Rear half of the slim housing round a dispensing pump's drive. Heights z count from the cylinder's floor; y runs rearward from the pump's axis.
- Front shell: meets it at y = 0 and carries the 2.2 mm roof, which rises 12° toward the rear, through z = 148.3 on the axis. The outline is 39 mm wide at z = 6 and 43.4 mm at z = 154. A groove 1.1 to 3 mm under its skin, 1.7 mm deep, runs from z = 11.7 to 142.3.
- Frame: 29.5 mm sleeve through the foot; 28.4 mm deck at z = 48.8; on it, lugs with rear faces at y = 11.6.
- Nut below: ends at z = 6.0.
- Motor plate: 32 × 29 mm, 6 mm corners, z = 98 to 103. Motor on it: 28 mm square, to z = 133.
- Four 2.9 × 25 mm tapping screws from behind: x = ±6.3, z = 53, through the lugs; x = ±9, z = 137, into front bosses at y = 0.
- Circuit board, 1.6 mm thick: back at y = 11.6, up to z = 99.6, screwed at z = 55.5. It is 24 mm wide from z = 57.8 to 92.8, with a 7 mm foot between the lugs. A cable plug at z = 68 needs a 14 × 8.4 mm opening and pulls with up to 20 N.
- Ethanol wiping. 3,000 yearly.

PC-ABS is tough enough for screw bosses; how it stands ethanol under the screws' stress is to be tested. The shell is injection moulded with 2.2 mm walls, and all its bosses point along the pull.

The section is round at the foot and grows squarer upward. At the motor plate a round inside would have a radius of 18.7 mm, while the plate's corners reach 19.1 mm. The fuller curve clears them by about 0.6 mm.

A lip 0.95 mm thick stands 1.5 mm forward of the seam and enters the front shell's groove, so the edges stay in line.

The lower bosses end on the frame's lugs, so those screws also fix the housing to the pump. The upper ones meet the front bosses. Screw heads sit in 6 mm sinks. The 8.4 mm cups round the lower sinks overlap the board's foot by 1.4 mm on each side. Boards vary by 10%, and if the cups lay flush on the foot, a board 0.16 mm too thick would hold the bosses off the lugs. So their front faces are recessed by 0.3 mm within 3.8 mm of the middle, which leaves 0.14 mm behind such a board. Fully round cups would also reach down to z = 48.8, with no gap over the frame's deck. Their undersides are therefore cut flat at z = 49.1, which leaves 0.9 mm of wall under the sinks.

Pulling the plug would bend the board back about its single screw. Two pegs at z = 90.5 stand 0.3 mm behind it and stop that. At 0.1 mm, a board 0.16 mm too thick would press on them. They take 20 × 12.5 / 35 = 7 N, and the screw the rest. The foot starts at z = 6.7, clear of the nut.

CAD program (CadQuery, mm):

```python
"""Rear shell."""

from math import radians, tan
import cadquery as cq

DRAFT, WALL = 0.6, 2.2
CLEAR_D = 3.2
BOSS_D = 6.2
SINK_D = 6
CUP_D = 8.4
LUG_BACK = 11.6
BOARD_T = 1.6
HEAD_BOARD_Y = 10
LINK_Z = 68
BOARD_STAY = (9, 90.5)
BOARD_FOOT_W, DECK_R, DECK_Z = 7, 14.2, 48.8
GAP = 0.3  # over the frame's deck, and behind the board, which may be 0.16 too thick
PLUG_OPENING = (14, 8.4, 1)
SECTIONS = [(6, 19.5, 0.55), (154, 21.7, 0.72)]  # z, half width, fullness (0.55 is a circle)
HOUSING_FOOT, HOUSING_TOP, ROOF_SLOPE, SLEEVE_CLEAR_R = 6.7, 148.3, 12, 14.9
HOUSING_SCREWS = [(6.3, 53, LUG_BACK, 13.2), (9, 137, 0, 16)]  # x, z, y of the boss face, y of the head


def pins(d, x, z, y0, y1, draft=DRAFT):
    """Bosses or core pins at -x and x: d at y0, and wider toward y1."""
    r = d / 2
    end_r = r + abs(y1 - y0) * tan(radians(draft))
    return (
        cq.Workplane("XY", origin=(x, 0, z))
        .polyline([(0, y0), (r, y0), (end_r, y1), (0, y1)])
        .close()
        .revolve(360, (0, 0), (0, 1))
        .mirror("YZ", union=True)
    )


def slab(w, h, r, y0, y1, z, draft=1.0):
    """A rounded block: w x h at y0, and wider toward y1."""
    grow = abs(y1 - y0) * tan(radians(draft))
    near = cq.Sketch().rect(w, h).vertices().fillet(r)
    far = cq.Sketch().rect(w + 2 * grow, h + 2 * grow).vertices().fillet(r + grow)
    return (
        cq.Workplane(cq.Plane(origin=(0, y0, z), xDir=(-1, 0, 0), normal=(0, 1, 0)))
        .placeSketch(near, far.moved(cq.Location((0, 0, y1 - y0))))
        .loft(ruled=True)
    )


ROOF = cq.Plane(cq.Location((0, 0, HOUSING_TOP), (1, 0, 0), ROOF_SLOPE))


def above_roof(depth):
    """All that lies above a plane at this depth under the roof."""
    return cq.Workplane(ROOF).workplane(offset=-depth).rect(400, 400).extrude(200)


def section(z, a, fullness):
    b, c = a - 0.25, fullness * a
    d = c + 0.25
    return (
        cq.Workplane("XY", origin=(0, 0, z))
        .bezier([(a, 0), (b, c), (d, a), (0, a)])
        .bezier([(0, a), (-d, a), (-b, c), (-a, 0)])
        .bezier([(-a, 0), (-b, -c), (-d, -a), (0, -a)])
        .bezier([(0, -a), (d, -a), (b, -c), (a, 0)])
        .close()
        .val()
    )


def housing_body(inset):
    """Round at the foot and fuller toward the sloping roof, with draft to both sides of the seam."""
    wires = [section(z, half - inset, fullness) for z, half, fullness in SECTIONS]
    body = cq.Workplane(obj=cq.Solid.makeLoft(wires, True)).cut(above_roof(inset))
    if not inset:
        body = body.faces(">Z").edges().fillet(1.8)
    foot = HOUSING_FOOT + inset
    below = (
        cq.Workplane("YZ")
        .polyline([(-25, 0), (25, 0), (25, foot + 0.3), (0, foot), (-25, foot + 0.3)])
        .close()
        .extrude(25, both=True)
    )
    return body.cut(below)


def behind_seam(under_roof=WALL):
    """The rear shell's share of the housing; the roof belongs to the front shell."""
    return cq.Workplane().box(200, 100, 400, centered=(True, False, True)).cut(above_roof(under_roof))


def housing():
    sleeve = cq.Workplane().circle(SLEEVE_CLEAR_R).extrude(HOUSING_FOOT + 2 * WALL, both=True)
    return housing_body(0).cut(housing_body(WALL)).cut(sleeve)


def seam_lips(outer, inner, front, back):
    """A strip along each seam, from outer to inner under the skin."""
    (z0, a0, _), (z1, a1, _) = SECTIONS
    ends = [(a0 + (a1 - a0) * (z - z0) / (z1 - z0), z) for z in (12, 142)]
    return (
        cq.Workplane("XZ", origin=(0, back, 0))
        .polyline([(a - outer, z) for a, z in ends] + [(a - inner, z) for a, z in ends[::-1]])
        .close()
        .extrude(front + back)
        .mirror("YZ", union=True)
    )


# they back the board when the plug is pulled
stay_y = HEAD_BOARD_Y + BOARD_T + GAP
bosses = pins(2.4, *BOARD_STAY, stay_y, stay_y + 10)
for x, z, face, head in HOUSING_SCREWS:
    bosses = (
        bosses.union(pins(CUP_D, x, z, head - 1.6, head - 1.6 + 12))
        .union(pins(BOSS_D, x, z, face, head))
        .cut(pins(CLEAR_D, x, z, head, face))
    )
# the lower cups clear the board's foot and the frame's deck
foot_room = cq.Workplane().box(BOARD_FOOT_W + 2 * GAP, 2 * stay_y, 400)
over_deck = cq.Plane(cq.Location((0, DECK_R, DECK_Z + GAP), (1, 0, 0), -DRAFT))
bosses = bosses.cut(foot_room).cut(cq.Workplane(over_deck).rect(100, 100).extrude(-40))
bosses = bosses.intersect(housing_body(1.2))  # they end inside the wall

shell = housing().intersect(behind_seam()).union(seam_lips(1.2, 2.15, 1.5, 0.3)).union(bosses)
for x, z, _, head in HOUSING_SCREWS:
    shell = shell.cut(pins(SINK_D, x, z, head, head + 12))

result = shell.cut(slab(*PLUG_OPENING, 15, 25, LINK_Z))
```
